A robot's wrist carries a camera beside the tool, and this housing covers and holds it. Take the lens axis as x = y = 0 and the wrist's sealing face as z = 0.

That face runs from x = -30 to 26 and y = -36 to 36 mm, with 10 mm corners on the robot's side and 22 mm outside. An O-ring lies 1.5 mm inside its edge. Three M3 screws at (-22, 27), (-22, -27) and (14, 23) come from the front, in steel sleeves 5 mm across with 7 mm heads.

The camera body is 28 x 28 x 22 mm, with four M2 threads on a 22 mm square. Its lens, 18 mm across and 9 mm long, must end at z = 62.5. In front of the body go a 42 x 30 mm light board, with its middle at x = -3.5 and its plug on the back at x = -19.5, and a 2 mm light cover flush with the lens. It gets splashed and knocked. The screws have O-rings under their heads, sleeves and light cover are glued in, and a silicone ring between light board and cover seals the lens. 1000 a year.

Lens length and end position put the camera's front at z = 53.5, so a 2.2 mm bulkhead stands there. It centres the lens in an 18.1 mm hole and takes the four M2 screws. Its other side carries the light board, and an 8 x 12 mm window lets the plug through. A 2 mm deep rebate round the nose seats the light cover.

Such a closed, thin shell with an inner wall suits injection moulding. PC-ABS takes knocks and paint. Walls are 2.2 mm, and half that round the light cover. The outside has 1.5° of draft, and inside corners, except in the rebate and at the bottom of the third screw's well, are rounded by 1.1 to 1.5 mm so that they don't start cracks.

The screws must be reached from the front. Two sit in open scallops at the corners. The third would break the curved corner, so it lies at the bottom of a 7.2 mm well. The sleeve's head fills that well, so its bottom corner stays sharp and is a weak spot under knocks. The well must grow to 8 mm, which leaves 0.5 mm beside the head for a rounding. Between well and curved corner the plastic is solid, from 2.3 mm thick under the light cover to 4.8 mm at the foot, and the outside may sink there. All three feet are 4 mm thick. The sleeves pass through them and bear the screws' force, so the plastic can't creep and slacken the O-ring.

The part in FreeCAD (millimetres):

```python
"""Camera housing. Here the lens axis stands at x = 78, y = 0, and the sealing face at z = 37.5."""

import math
import FreeCAD as App
import Part
from FreeCAD import Vector

CLEAR = {2: 2.4, 3: 3.4, 4: 4.5, 5: 5.5}
PILOT_PLAY = 0.05
SCALLOP_EDGE = 1.5
END_FACE = 37.5
POD_X = (48, 104)
POD_WIDTH = 72
POD_CORNERS = (10, 22)
POD_FRONT = 100
POD_DRAFT = 1.5
NOSE_EDGE = 0.9
POD_SCREWS, POD_SEAT, POD_SCALLOP, POD_WELL = ((56, 27), (56, -27), (92, 23)), 4, 6, 3.6
POD_SLEEVE = (3.2, 5, 6)
CAMERA_X, CAMERA_WALL, BULKHEAD_Z, DIFFUSER, LENS_D = 78, 2.2, 91, 2, 18
CAMERA_HOLES = 22
LIGHT_WINDOW = (58.5, 8, 12)
CAMERA_ROUND, CAMERA_CORNER = CAMERA_WALL / 2, 1.5  # inside corners: at floors, between walls


def taper(length, angle):
    return length * math.tan(math.radians(angle))


def nearest(shapes, x, y, z):
    point = Part.Vertex(x, y, z)
    return min(shapes, key=lambda shape: shape.distToShape(point)[0])


def arc_outline(z, arcs):
    """A closed wire of arcs (x, y, radius, first angle, last angle), joined by lines."""
    arcs = [Part.makeCircle(r, Vector(x, y, z), Vector(0, 0, 1), a, b) for x, y, r, a, b in arcs]
    edges = []
    for arc, following in zip(arcs, arcs[1:] + arcs[:1]):
        edges += [arc, Part.makeLine(arc.Vertexes[-1].Point, following.Vertexes[0].Point)]
    return Part.Wire(edges)


def rounded_rectangle(x, y, z, length, width, left, right):
    """A centred rectangle with one corner radius at its low x side and one at its high x side."""
    x0, x1 = x - length / 2 + left, x + length / 2 - right
    return arc_outline(z, [
        (x1, y + width / 2 - right, right, 0, 90),
        (x0, y + width / 2 - left, left, 90, 180),
        (x0, y - width / 2 + left, left, 180, 270),
        (x1, y - width / 2 + right, right, 270, 360),
    ])


def pod_outline(z, inset):
    """The camera pod's section at height z."""
    left, right = [corner - inset * corner / 25 for corner in POD_CORNERS]
    return rounded_rectangle(sum(POD_X) / 2, 0, z, POD_X[1] - POD_X[0] - 2 * inset, POD_WIDTH - 2 * inset, left, right)


def scallop_outline(x, y, z, grow):
    size = 30 + 2 * grow
    radius = POD_SCALLOP + grow
    return rounded_rectangle(x + POD_SCALLOP - 15, y + math.copysign(15 - POD_SCALLOP, y), z, size, size, radius, radius)


def well_outline(x, y, z, grow):
    radius = POD_WELL + grow
    return arc_outline(z, [(x + 10, y + 10, radius, -45, 135), (x, y, radius, 135, 315)])


def camera_body(wall, z0, z1, draft=POD_DRAFT):
    """The camera housing's outside between two heights, or with a wall its inside."""
    start = wall + taper(z0 - END_FACE, POD_DRAFT)
    floor = END_FACE + POD_SEAT if not wall else z0
    grow = wall + taper(floor - END_FACE - POD_SEAT, 1)
    end_grow = grow + taper(z1 - floor, math.copysign(1, draft) if draft else 0)
    body = Part.makeLoft([pod_outline(z0, start), pod_outline(z1, start + taper(z1 - z0, draft))], True, True)
    # two scallops and a well lead to the screws
    for x, y in POD_SCREWS[:2]:
        body = body.cut(Part.makeLoft([scallop_outline(x, y, floor, grow), scallop_outline(x, y, z1, end_grow)], True, True))
    x, y = POD_SCREWS[2]
    if not wall:
        body = body.cut(Part.makeCone(POD_WELL + grow, POD_WELL + end_grow, z1 - floor, Vector(x, y, floor)))
    elif draft:  # the well's wall ends under the diffuser
        body = body.cut(Part.makeLoft([well_outline(x, y, floor, grow), well_outline(x, y, z1, end_grow)], True, True))
    if not wall:
        body = body.makeFillet(CAMERA_ROUND, [nearest(body.Edges, x - 1, y - math.copysign(POD_SCALLOP, y), floor) for x, y in POD_SCREWS[:2]])
        body = body.makeFillet(SCALLOP_EDGE, [nearest(body.Edges, x, y, (z0 + z1) / 2) for x, y in scallop_corners()])
        front = max(body.Faces, key=lambda face: face.CenterOfMass.z)
        body = body.makeFillet(NOSE_EDGE, front.OuterWire.Edges)
    return body


def scallop_corners():
    x, y = POD_SCREWS[0]
    return [corner for side in (1, -1) for corner in ((POD_X[0], side * (y - POD_SCALLOP)), (x + POD_SCALLOP, side * POD_WIDTH / 2))]


def camera_room(z0, z1, draft):
    """The hollow behind or before the bulkhead, with all its corners rounded."""
    x, y = POD_SCREWS[2]
    room = camera_body(CAMERA_WALL, z0, z1, draft)
    corners = (*scallop_corners(), (x, POD_WIDTH / 2), (POD_X[1], y))
    upright = [edge for edge in room.Edges if z0 + 1 < edge.CenterOfMass.z < z1 - 1]
    room = room.makeFillet(CAMERA_CORNER, [nearest(upright, *corner, (z0 + z1) / 2) for corner in corners])
    return room.makeFillet(CAMERA_ROUND, nearest(room.Faces, CAMERA_X, 0, BULKHEAD_Z).Edges)


def camera_rear():
    return camera_room(END_FACE, BULKHEAD_Z, POD_DRAFT)


def camera_screws():
    return [(CAMERA_X + i * CAMERA_HOLES / 2, j * CAMERA_HOLES / 2) for i in (-1, 1) for j in (-1, 1)]


def camera_front():
    """The light's recess and the diffuser's rebate."""
    return [camera_room(BULKHEAD_Z + CAMERA_WALL, POD_FRONT, -1), camera_body(CAMERA_WALL / 2, POD_FRONT - DIFFUSER, POD_FRONT, 0)]


def camera_holes():
    """The seat that centres the lens, and holes for the light's plug and the screws."""
    holes = [Part.makeCylinder(LENS_D / 2 + PILOT_PLAY, CAMERA_WALL, Vector(CAMERA_X, 0, BULKHEAD_Z))]
    for x, y in camera_screws():
        holes.append(Part.makeCylinder(CLEAR[2] / 2, CAMERA_WALL, Vector(x, y, BULKHEAD_Z)))
    window = rounded_rectangle(LIGHT_WINDOW[0], 0, BULKHEAD_Z, *LIGHT_WINDOW[1:], 1.5, 1.5)
    holes.append(Part.Face(window).extrude(Vector(0, 0, CAMERA_WALL)))
    for x, y in POD_SCREWS:
        holes.append(Part.makeCylinder(POD_SLEEVE[1] / 2 + PILOT_PLAY, POD_SEAT, Vector(x, y, END_FACE)))
    return holes


housing = camera_body(0, END_FACE, POD_FRONT)
for room in (camera_rear(), *camera_front(), *camera_holes()):
    housing = housing.cut(room)

result = housing
Part.show(result)
```
